The body of a lathe tool post carries holders on two neighbouring faces and is clamped to the slide through its middle. Measure from the clamping axis and the base.

- Dovetails: 60 degrees, 41.6 over sharp corners, at least 50 long, faces 36.5 out. Holder slots are 9.7 deep.
- On the axis a cam sleeve, 31.6 across, turns above a floor at 10; its cap's underside is at 57.3.
- A tube screws into that floor, M20 x 1, 9 long. Its 24 mm shoulder presses with 54 kN.
- Behind each dovetail, 28.5 up, a follower slides outward: head 15.96 x 3, its inner face 13.5 to 15.5 out, stem 11.96. A 15 mm spring round the stem needs 6 mm at full stroke.
- Each follower carries a pad, 21 wide, 30 high, 8 thick, corners R5, level with the dovetail face when in.
- One M10 accessory hole, 10 mm of thread.

Chips and coolant; 3,000 yearly.

The floor decides the material. Its 124 mm2 under the tube's shoulder carries 54,000 / 124 = 435 N/mm2, so I use 42CrMo4 at 42 HRC. The body is milled from square bar, hardened and blackened, then ground on base, floor, dovetails and follower bores.

It is 57 high, with a 32 mm well. The plain faces stand 27 from the axis, leaving 11 mm of wall. The dovetails are 9.5 high. Their roots have grooves for the grinding wheel. A 24 mm strip is relieved between the lands, and the lands taper 0.3 at the top to start a holder.

For each follower a 16 mm bore guides the head and ends at 15.5 + 3 + 6 = 24.5 as the spring's seat; a 12 mm bore guides the stem. The pad's pocket has 0.25 clearance all round and 0.2 behind. A groove under the head vents and drains the spring chamber.

The M10 hole sits 16.5 off centre, where its 14.5 mm depth misses the well.

The model, in CadQuery:

```python
"""Body."""

from math import radians, tan
import cadquery as cq

core = 27                 # axis to the plain faces and to the dovetails' shoulders
land = 36.5               # axis to the dovetails' faces
body_h = 57
edge = 0.5                # broken edges
corner = 1                # chamfer between the two dovetails
dovetail_w = 41.6         # AXA post, over sharp corners: for holders 42.5 wide at the floor and 9.7 deep; it locks 42.1 to 43.8
dovetail_angle = 60
tip_w = 40.5              # over the flats on the tips
root_r, root_at = 1.2, 1.5              # groove in each root for the holder's lip and the wheel; its centre from the sharp corner
relief_w, relief_depth = 24, 1          # strip between the lands
lead_len, lead_depth = 10, 0.3          # lead-in at the top of the lands
stations = (270, 180)     # the ways the dovetails face
piston_z = body_h / 2
well_d, floor_h = 32, 10
guide_d, chamber_d = 12, 16             # bores for the follower's stem and head, ground in line
room_d, room_len = 16.4, 5.5            # round the spring, and run-out for the wheel
vent_d, vent_at = 11, 3                 # groove under the head: it vents and drains the spring chamber
spring_seat, pocket_floor = 24.5, 28.3  # from the axis
pocket_gap = 0.25
socket_x, socket_d, socket_pitch = 16.5, 10, 1.5    # M10 for a chip guard or indicator arm
socket_thread, socket_depth = 10, 14.5
tube_thread = 20
pad_w = 21
pad_h = 30
pad_r = 5
sink = 0.2                              # countersink beyond the tube's thread, which clears the radius under its shoulder


def flank(depth):
    """Half the dovetail's width, so far behind its face."""
    return dovetail_w / 2 - depth / tan(radians(dovetail_angle))


tip_h = (dovetail_w - tip_w) / 2 * tan(radians(dovetail_angle))


def station(out):
    """Workplane on the axis of a follower that faces +X, so far out from the clamping axis: z outward, y up."""
    return cq.Workplane("YZ", origin=(out, 0, piston_z))


def turn(part, way):
    """A part that faces +X, turned to face another way."""
    return part.rotate((0, 0, 0), (0, 0, 1), way)


def tapped_hole(plane, d, pitch, thread, depth):
    """A blind thread from y = 0 down, with the drill's point."""
    drill_r = (d - pitch) / 2
    return (
        plane.polyline([
            (0, 0), (d / 2 + edge / 2, 0), (d / 2, -edge / 2), (d / 2, -thread),
            (drill_r, -thread), (drill_r, -depth), (0, -depth - drill_r / tan(radians(59))),
        ])
        .close()
        .revolve(360, (0, 0, 0), (0, 1, 0))
    )


half = [(core, flank(land - core) + root_r), (core + root_r, flank(land - core - root_r)),
        (land - tip_h, tip_w / 2), (land, tip_w / 2)]
dovetail = cq.Workplane("XY").polyline([(x, -y) for x, y in half] + half[::-1]).close().extrude(body_h)

body = (
    cq.Workplane("XY")
    .rect(2 * core, 2 * core)
    .extrude(body_h)
    .edges("|Z and (not <XY)")
    .chamfer(edge)
    .edges("|Z")
    .edges("<XY")
    .chamfer(corner)
)
for way in stations:
    body = body.union(turn(dovetail, way))
for way in stations:
    for side in (1, -1):                                        # grooves in the roots
        groove = (
            cq.Workplane("XY", origin=(core, side * flank(land - core), 0))
            .transformed(rotate=(0, 0, side * (90 - dovetail_angle / 2)))
            .center(2 * root_at, 0)
            .slot2D(2 * root_at + 2 * root_r, 2 * root_r)
            .extrude(body_h)
        )
        body = body.cut(turn(groove, way))
body = body.faces("<Z or >Z").edges().chamfer(edge)

body = (
    body.faces(">Z")
    .workplane(origin=(0, 0, 0))
    .cskHole(well_d, well_d + 2 * edge, 90, depth=body_h - floor_h)
)
# a thread through the floor, countersunk so that a shoulder seats on its mouth
body = (
    body.faces(">Z")
    .workplane(offset=floor_h - body_h, origin=(0, 0, 0))
    .cskHole(tube_thread, tube_thread + 2 * sink, 90)
)

relief = (                                                      # relief between the lands
    cq.Workplane("XY")
    .polyline([
        (land, -relief_w / 2), (land, relief_w / 2),
        (land - relief_depth, relief_w / 2 - relief_depth),
        (land - relief_depth, -relief_w / 2 + relief_depth),
    ])
    .close()
    .extrude(body_h)
)
lead_in = (                                                     # lead-in
    cq.Workplane("XZ")
    .polyline([(land, body_h - lead_len), (land, body_h), (land - lead_depth, body_h)])
    .close()
    .extrude(core, both=True)
)
pocket = (
    station(pocket_floor)
    .rect(pad_w + 2 * pocket_gap, pad_h + 2 * pocket_gap)
    .extrude(land - pocket_floor)
    .edges("|X")
    .fillet(pad_r + pocket_gap)
)
guide = station(0).circle(guide_d / 2).extrude(pocket_floor)
chamber = station(0).circle(chamber_d / 2).extrude(spring_seat)
vent = station(0).center(0, -vent_at).circle(vent_d / 2).extrude(spring_seat)
room = station(spring_seat).circle(room_d / 2).extrude(-room_len)
for way in stations:
    for cutter in (relief, lead_in, pocket, guide, chamber, vent, room):
        body = body.cut(turn(cutter, way))

socket = tapped_hole(cq.Workplane("XY", origin=(socket_x, core, piston_z)),
                     socket_d, socket_pitch, socket_thread, socket_depth)
body = body.cut(socket)

result = body
```
